A six-axis arm stands on a pedestal on a greenhouse vehicle. The foot joins the two and lets the arm's cable in. 30 a year, in damp air.

Heights are from the pedestal's top face, on the arm's vertical axis.
- Pedestal: 170 across, with a 102 mm bore, four M8 threads on a 145 mm circle, and an 8 mm pin on the same circle, midway between two threads.
- The arm's first joint ends in a spigot pointing down, 74 across and 13 long. Its shoulder rests at 64. The spigot has eight radial M5 threads, 7 below the shoulder, and a notch for a 4 mm radial pin.
- Cable socket: M20 × 1.5 thread, 10 long, with a 24 mm hexagon that needs a flat seat. It points sideways.
- Its leads need a loop inside, then go up through the joint.
- Loads: 200 N m tilting and 200 N m twisting.

Nearly every interface is round and on one axis, so the foot is turned from a 6061 billet, then drilled and anodised against the damp.

Below, a flange of 170 × 14 mm sits on the pedestal, centred by a 4 mm high spigot in its bore. If the 200 N m tilts the foot away from one M8, that screw pulls with about 200 / 0.145 = 1,380 N. The body starts at 120 mm across, which leaves 6 mm beside the screw heads.

Above, a socket of 74 mm, 14 mm deep, takes the joint's spigot. Eight countersunk M5 screws come in radially through its 7.5 mm wall. The twist puts 200 / 0.037 / 8 = 680 N on each, and the 4 mm pin lines up the holes.

Between them the foot has a 60 mm bore for the cable loop. The wall there is thick enough for a 28 mm spot face, 34 mm up, which seats the socket and leaves 16 mm of metal for its thread.

The part in FreeCAD (millimetres):

```python
"""Arm foot."""

import math

import FreeCAD as App
import Part
from FreeCAD import Vector


class FOOT:
    d, t, height, circle, pilot = 170, 14, 64, 145, 60


BASE_PIN = (8, 20)  # spring pins that clock the pedestal and the foot
PEDESTAL_BORE = 102


class ARM_SOCKET:  # M23, in the foot's side
    z, face, spot, m, collar = 34, 46, 28, 20, 10


class LARGE:
    neck_d, seat, socket, socket_depth = 92, 89, 74, 14
    radial, socket_pin = (5, 16, 8), (4, 12)


LEAD_IN = 0.5
CLEARANCE = {5: 5.5, 8: 9}
SUNK_HEAD = {5: (11.2, 3)}  # ISO 10642
X, Z = Vector(1, 0, 0), Vector(0, 0, 1)


def polar(r, angle):
    return r * math.cos(math.radians(angle)), r * math.sin(math.radians(angle))


def drill(at, out, d, depth):
    """A hole's shaft; out points out of the metal."""
    return Part.makeCylinder(d / 2, depth + 0.3, at - out * depth, out)


def sink(at, out, d):
    """The countersink of a hole."""
    return Part.makeCone(1, d / 2 + 0.3, d / 2 - 0.7, at + out * (1 - d / 2), out)


def chamfered(points):
    """The corners of a closed outline; a third number breaks that corner by so much."""
    out = []
    for before, p, after in zip(points[-1:] + points[:-1], points, points[1:] + points[:1]):
        if len(p) == 2:
            out.append(p)
        else:
            out += [tuple(u + (v - u) * p[2] / math.dist(p[:2], q[:2]) for u, v in zip(p[:2], q)) for q in (before, after)]
    return out


def turned(points):
    """Revolves a half section, given as (radius, z), about the z axis."""
    corners = [Vector(r, 0, z) for r, z in chamfered(points)]
    face = Part.Face(Part.makePolygon(corners + corners[:1]))
    return face.revolve(Vector(0, 0, 0), Z, 360)


def socket_holes(j, z):
    """The radial screws and the radial pin of a socket, at height z."""
    wall = (j.seat - j.socket) / 2 + 1
    m, _, count = j.radial
    holes = []
    for k in range(count):
        out = Vector(*polar(1, 360 * (k + 0.5) / count), 0)
        at = out * (j.seat / 2) + Vector(0, 0, z)
        holes += [drill(at, out, CLEARANCE[m], wall), sink(at, out, SUNK_HEAD[m][0])]
    # The pin runs into the spigot's notch, and so brings the screws' holes into line.
    holes.append(drill(Vector(j.seat / 2, 0, z), X, j.socket_pin[0], wall))
    return holes


FOOT_NECK_Z = FOOT.height - LARGE.socket_depth
FOOT_SECTION = [
    (FOOT.pilot / 2, -4, 1),
    ((PEDESTAL_BORE - 0.1) / 2, -4, LEAD_IN),
    ((PEDESTAL_BORE - 0.1) / 2, 0),
    (FOOT.d / 2, 0, LEAD_IN),
    (FOOT.d / 2, FOOT.t, 2),
    (60, FOOT.t),
    (52, FOOT.t + 8),
    (LARGE.neck_d / 2 + 1, FOOT_NECK_Z),
    (LARGE.seat / 2, FOOT_NECK_Z),
    (LARGE.seat / 2, FOOT.height),
    (LARGE.socket / 2, FOOT.height, LEAD_IN),
    (LARGE.socket / 2, FOOT_NECK_Z),
    (FOOT.pilot / 2, FOOT_NECK_Z),
]
ARM_SOCKET_AT = Vector(ARM_SOCKET.face, 0, ARM_SOCKET.z)


def arm_foot_holes():
    holes = [drill(Vector(*polar(FOOT.circle / 2, 45 + 90 * k), FOOT.t), Z, CLEARANCE[8], FOOT.t + 1) for k in range(4)]
    holes.append(drill(Vector(FOOT.circle / 2, 0, FOOT.t), Z, BASE_PIN[0], FOOT.t + 1))
    holes += socket_holes(LARGE, FOOT.height - LARGE.socket_depth / 2)
    # The fine thread that a round connector is screwed into.
    holes.append(drill(ARM_SOCKET_AT, X, ARM_SOCKET.m, ARM_SOCKET.face - FOOT.pilot / 2 + 2))
    return holes


def make_arm_foot():
    part = turned(FOOT_SECTION)
    part = part.cut(Part.makeCylinder(ARM_SOCKET.spot / 2, ARM_SOCKET.collar, ARM_SOCKET_AT, X))
    return part.cut(arm_foot_holes())


result = make_arm_foot()
Part.show(result)
```
